A right-angle gearbox rides on a 40 mm drive shaft, outboard of a round housing of 194 mm outside diameter that is fixed to a gantry beam. Design the piece that closes the housing's outer end and stops the gearbox from turning. From the shaft's axis, the gearbox's torque arm has a rubber bush 115 mm to each side, held by M12 screws. The arm's near face stands 6 mm off this piece.

Peak torque is 313 N m in either direction, reversing at every move. The shaft must pass freely and may wander slightly, as the gearbox is not a bearing for it. Dusty hall, 12 a year.

313 N m over 230 mm between the bushes is 1.36 kN on each screw, reversing. The screws need solid thread, so the plate is 20 mm S235, 1.7 diameters for M12.

The middle is a 200 mm disc on the 194 mm housing, which leaves a 3 mm land all round for the weld. Two rounded ears, 64 mm wide, carry the screw holes out to 115 mm. There the holes lie 12 mm outside the housing's surface, clear of its wall, and the screws can run right through. Each ear has 26 mm of steel around its hole.

A 70 mm centre hole leaves 15 mm around the shaft. The outline is laser-cut; the screw holes are drilled in a jig and tapped, so they match the torque arm.

CAD program (CadQuery, mm):

```python
"""Lantern end."""

import cadquery as cq

SHAFT_HOLE = 70
LANTERN_END_T = 20
TORQUE_REACH = 115
TORQUE_EYE = 64

TORQUE_EYES = [(-TORQUE_REACH, 0), (TORQUE_REACH, 0)]

plate = cq.Workplane("XY").circle(100).extrude(LANTERN_END_T)
torque_arm = (
    cq.Workplane("XY")
    .slot2D(2 * TORQUE_REACH + TORQUE_EYE, TORQUE_EYE)
    .extrude(LANTERN_END_T)
)
holes = (
    cq.Workplane("XY")
    .circle(SHAFT_HOLE / 2)
    .pushPoints(TORQUE_EYES)
    .circle(12 / 2)
    .extrude(LANTERN_END_T)
)

result = plate.union(torque_arm).cut(holes)
```
